On a welded stainless frame, an upright post carries instruments and a level tube runs just in front of it. A small part must tie the two together, so that the post does not rock fore and aft.

Measured from the level tube's axis:

- the tube is 22 mm in diameter;
- the post's front face is 23 mm behind, and the post is also a 22 mm tube, running down to the deck;
- a removable bracket on the post fills the space from 14 mm behind the axis rearwards, and from 19 mm below it upwards. It must stay free.

The part carries 125 N fore and aft at the post, about 37 mm below the axis. It is welded in place and stands bare outdoors. Each unit has two, which makes 600 a year.

The direct line between tube and post is blocked by the bracket, so the tie has to dip under it. A flat plate does this in one piece: laser-cut 304, 2.5 mm thick, which welds readily to the stainless tubes.

Its upper end is cut to the tube's 11 mm radius and is 18 mm wide. It stops 9 mm behind the axis, 5 mm clear of the bracket. Its rear edge lies against the post from 21 to 53 mm below the axis, which gives 32 mm of weld and leaves 2 mm under the bracket. A sloping front edge joins the two and drops material that would carry little.

Just under the tube the moment is 125 N × 26 mm = 3.3 N m. The section there is 2.5 × 18 mm, so the stress is about 24 MPa.

The model, in OpenSCAD:

```openscad
// Gusset. Drawn about the cross tube's axis; it passes under the bracket.

$fn = 96;

TUBE_D = 22;
HANDLE_Z = 239;
CROSS_Y = 174;
POST_Y = 208;
GUSSET_T = 2.5;
GUSSET_Z = [186, 218];  // ties each post to the cross tube

post = POST_Y - TUBE_D / 2 - CROSS_Y;
low = GUSSET_Z[0] - HANDLE_Z;
high = GUSSET_Z[1] - HANDLE_Z;
reach = TUBE_D / 2 - 2;

module gusset() {
    linear_extrude(GUSSET_T)
        difference() {
            polygon([
                [post - 4, low], [post, low], [post, high], [reach, high],
                [reach, 0], [-reach, 0], [-reach, high]
            ]);
            circle(d = TUBE_D);
        }
}

gusset();
```
